A robot's body needs a lid that keeps rain out where the turning head's spindle comes through. Heights are from the lid's lower edge, which lies 1.4 mm above the side panels; a rubber lip, stuck inside the lid's rim, closes that gap. The panels' plan there is a full oval 464 x 396 mm. Four posts with M4 threads end at 35 mm, on a radius of 110 mm. The fixed bearing housing, 86 mm across, ends at 32 mm; the spindle's 80 mm flange starts at 36 mm and carries a rubber ring whose lip runs on the lid at a radius of about 47 mm. The head's skirt hangs down to 31 mm with an inner radius of 134 mm, and a finger under the head sweeps over the posts at 44 mm. The pan stop on one post takes 45 N. We need 30 a year, for outdoor use.

Water must never stand at the spindle. The middle of the lid is therefore a plateau of 124 mm radius at 38 mm height, inside the head's skirt, with a shoulder at 28 mm outside it. The skirt clears the shoulder by 3 mm and overlaps the plateau by 7 mm, so rain would have to climb to get in.

A shallow lid of this size suits vacuum formed ABS, 3 mm thick, on one simple tool. The rim leans in 16 mm over its height and the plateau's side 4 mm in 20, so both leave the tool easily. Edges are rounded by 5 mm.

The plateau's underside rests on the posts at 35 mm. Button heads on top end at about 40 mm, under the sweeping finger. An 84 mm hole passes the flange with 2 mm all round and leaves a flat face for the rubber ring's lip. The stop's force goes into its post. Paint protects the ABS from the sun.

The model, in FreeCAD:

```python
"""Torso cap, with its lower edge at z = 1094. Its plateau stands inside the head's skirt, so that rain runs off."""

import math
import FreeCAD as App
import Part
from FreeCAD import Vector

CLEAR = {3: 3.4, 4: 4.5, 5: 5.5, 6: 6.6, 8: 9}  # clearance holes, ISO 273
COVER_WALL, COVER_EDGE = 3, 5
TORSO_Z1 = 1094
CAP_Z1 = 1122
CAP_ROWS = ((TORSO_Z1, 232, 198), (CAP_Z1, 216, 182))
TORSO_N = 2.65
TORSO_DRAFT = 3
PLATEAU_R = 124
PLATEAU_Z = 1132
PLATEAU_HOLE = 84
CAP_POST_R = 110


def oval(a, b, n, turn):
    """The point of a full oval (2 an ellipse, 6 nearly square) at that angle."""
    c, s = math.cos(turn), math.sin(turn)
    r = (abs(c) ** n + abs(s) ** n) ** (-1 / n)
    return a * r * c, b * r * s


def ring(points):
    curve = Part.BSplineCurve()
    curve.interpolate(Points=points, PeriodicFlag=True, Parameters=[float(k) for k in range(len(points) + 1)])
    return Part.Wire([curve.toShape()])


def sunk(grid, depth):
    """Rows of points, each moved so far into the surface that they span; the first and last row stay level."""
    out = []
    for i, row in enumerate(grid):
        below, above, moved = grid[max(i - 1, 0)], grid[min(i + 1, len(grid) - 1)], []
        for k, p in enumerate(row):
            before, after = row[k - 1], row[(k + 1) % len(row)]
            along, rise = (sum((v.normalize() for v in (p - a, b - p) if v.Length), Vector()) for a, b in ((before, after), (below[k], above[k])))
            normal = along.cross(rise).normalize()
            if i in (0, len(grid) - 1):
                normal = Vector(normal.x, normal.y, 0) / (normal.x**2 + normal.y**2)
            moved.append(p - normal * depth)
        out.append(moved)
    return out


def between(rows, z):
    """The sizes at z, on the straight line through two rows."""
    (z0, *low), (z1, *high) = rows
    return [u + (v - u) * (z - z0) / (z1 - z0) for u, v in zip(low, high)]


def torso_plan(a, b, turn):
    """A point of the side panels' plan, which the lid follows. Their front and rear halves lean in from the seam between them, at y = 0, for draft."""
    x, y = oval(a, b, TORSO_N, turn)
    return x * (1 - abs(y) / a * math.tan(math.radians(TORSO_DRAFT))), y


def lid_body(plan, rows, z0, z1, depth):
    """An oval body with a rounded top edge, or what lies so deep inside it."""
    grid = [[Vector(*plan(*between(rows, z), math.tau * k / 48), z) for k in range(48)] for z in (z0, z1 - COVER_EDGE)]
    arcs = []
    for skin, centre in zip(grid[1], sunk(grid, COVER_EDGE)[1]):
        out, lean = (skin - centre).normalize(), math.acos(COVER_EDGE / (skin - centre).Length)
        turns = [lean + (math.pi / 2 - lean) * k / 4 for k in range(5)]
        arcs.append([centre + (out * math.cos(t) + Vector(0, 0, math.sin(t))) * (COVER_EDGE - depth) for t in turns])
    rings = [ring(list(row)) for row in (sunk(grid, depth)[0], *zip(*arcs))]
    side = Part.makeLoft(rings[:2], False, True)
    edge = Part.makeLoft(rings[1:], False, False, False, 8)
    solid = Part.Solid(Part.Shell([Part.Face(rings[0]), *side.Faces, *edge.Faces, Part.Face(rings[-1])]))
    if not solid.isValid():
        solid.fix(1e-6, 1e-6, 1e-3)
    return solid


def capped(rows, depth=0.0):
    """The round body inside a profile of (z, r) that rises, or inside the surface that lies so deep under it. Its top edge is rounded."""
    (z0, r0), (z1, r1) = rows
    inset = depth * math.hypot(r0 - r1, z1 - z0) / (z1 - z0)
    top = z1 - depth
    cone = Part.makeCone(r0 - inset, between(rows, top)[0] - inset, top - z0, Vector(0, 0, z0))
    return cone.makeFillet(COVER_EDGE - depth, [e for e in cone.Edges if e.CenterOfMass.z > top - 0.01])


def circle_of(diameter, count, start=0):
    return [(diameter / 2 * math.cos(t), diameter / 2 * math.sin(t)) for t in (math.radians(start + 360 * k / count) for k in range(count))]


CAP_POSTS = circle_of(2 * CAP_POST_R, 4, -90)  # the first carries the pan stop


def cap_body(depth=0.0, z0=TORSO_Z1):
    plateau = ((CAP_Z1 - 10, PLATEAU_R + 4), (PLATEAU_Z, PLATEAU_R))
    body = lid_body(torso_plan, CAP_ROWS, z0, CAP_Z1, depth).fuse(capped(plateau, depth))
    foot = [e for e in body.Edges if isinstance(e.Curve, Part.Circle) and abs(e.CenterOfMass.z - (CAP_Z1 - depth)) < 0.01]
    return body.makeFillet(2 + depth, foot)


cap = cap_body().cut(cap_body(COVER_WALL, TORSO_Z1 - 5))
holes = [(0, 0, PLATEAU_HOLE / 2)] + [(x, y, CLEAR[4] / 2) for x, y in CAP_POSTS]
for x, y, r in holes:
    cap = cap.cut(Part.makeCylinder(r, COVER_WALL + 2, Vector(x, y, PLATEAU_Z - COVER_WALL - 1)))

result = cap
Part.show(result)
```
